Each of the two charging contacts in a robot vacuum's dock sits on a sprung holder that looks out through the dock's 3 mm front wall. The part wanted sits behind that wall, guides the holder and backs its spring. Depths are from the wall's outer face. The holder's flange is 23 x 21 mm and 1.5 mm thick; it rests against the wall's inside and may move 5 mm inward, no further. The compression spring is 7 mm across with 0.5 mm wire, and needs its rear seat at depth 13. One lead must pass out at the back. A robot driving in hard can push with about 17 N on each contact. Yearly need: 200,000.

A small stepped cup does all three jobs. I mould it in ABS so that its open rim can be welded to an ABS wall, which saves screws.

The wide part, 27 x 25 mm outside, has a 23.6 x 21.6 mm bore. That gives the flange 0.3 mm a side at the rim and a little less deeper in because of the draft, so a holder pushed off centre tilts only slightly. At depth 9.5 the bore steps in to 18 x 16 mm. The flange starts with its back at 4.5, so it meets this step after exactly 5 mm, and the step takes the 17 N rather than the spring.

The narrow part ends in a 1.5 mm floor. A peg of 4.4 mm diameter and 3 mm length centres the spring, which is 6 mm wide inside. Beside it, a 3 mm hole lets the lead out clear of the coils. All hollows open to one side, so the mould needs no slides.

CAD program (build123d, mm):

```python
"""Contact cap. Guides the holder and seats its spring."""

import math
from build123d import *

DRAFT = 1  # degrees
DOCK_WALL = 3
HOLDER_W, HOLDER_H, HOLDER_STROKE = 20, 18, (-3, 2)


def circle(d, x=0, y=0):
    with BuildSketch() as sketch:
        with Locations((x, y)):
            Circle(d / 2)
    return sketch.face()


def polygon(points, r=0):
    """A closed outline. A point's third number, or else r, rounds that corner."""
    face = Face(Wire.make_polygon([point[:2] for point in points]))
    for point in points:
        if radius := point[2] if len(point) > 2 else r:
            face = face.fillet_2d(radius, [face.vertices().sort_by_distance((*point[:2], 0))[0]])
    return face if face.normal_at().Z > 0 else -face


def rect(x0, x1, y0, y1, r=0):
    return polygon([(x0, y0), (x1, y0), (x1, y1), (x0, y1)], r)


def centred(w, h, r=0, x=0, y=0):
    return rect(x - w / 2, x + w / 2, y - h / 2, y + h / 2, r)


def faces_of(profiles):
    return [face for profile in (profiles if isinstance(profiles, list) else [profiles]) for face in profile.faces()]


def prism(profiles, a, b, draft=DRAFT, along="z"):
    """Sketches extruded from a to b along an axis, narrowing toward b by the draft. Across x a sketch is drawn in (y, z), across y in (x, z)."""
    plane = {"z": Plane.XY.offset(a), "x": Plane.YZ.offset(a), "y": Plane.XZ.offset(-a)}[along]
    way = {"z": Vector(0, 0, 1), "x": Vector(1, 0, 0), "y": Vector(0, 1, 0)}[along] * math.copysign(1, b - a)
    solids = []
    for face in faces_of(profiles):
        solid = Solid.extrude(plane * face, way * abs(b - a))
        if draft:
            walls = [wall for wall in solid.faces() if abs(wall.normal_at().dot(way)) < 0.5]
            solid = solid.draft(walls, Plane(plane.origin, z_dir=way), draft)
        solids.append(solid)
    return solids[0] if len(solids) == 1 else solids


def pad(profiles, a, b, draft=DRAFT, along="z"):
    add(prism(profiles, a, b, draft, along))


def pocket(profiles, a, b, draft=DRAFT, along="z"):
    add(prism(profiles, a, b, draft, along), mode=Mode.SUBTRACT)


def through(profiles, a, b, along="z"):
    pocket(profiles, a, b, 0, along)


HOLDER_FLANGE, CAP_DEPTH = DOCK_WALL - HOLDER_STROKE[0], 13

stop = HOLDER_FLANGE + 1.5 + HOLDER_STROKE[1]
with BuildPart() as cap:
    pad(centred(HOLDER_W + 7, HOLDER_H + 7, 5), DOCK_WALL, stop + 1.5)
    pad(centred(HOLDER_W + 1, HOLDER_H + 1, 3), stop + 1.5, CAP_DEPTH + 1.5)
    pocket(centred(HOLDER_W + 3.6, HOLDER_H + 3.6, 3.3), DOCK_WALL, stop)
    pocket(centred(HOLDER_W - 2, HOLDER_H - 2, 1.5), stop, CAP_DEPTH)
    pad(circle(4.4), CAP_DEPTH, CAP_DEPTH - 3)
    through(circle(3, 0, -5.6), CAP_DEPTH, CAP_DEPTH + 1.5)

result = cap.part
```
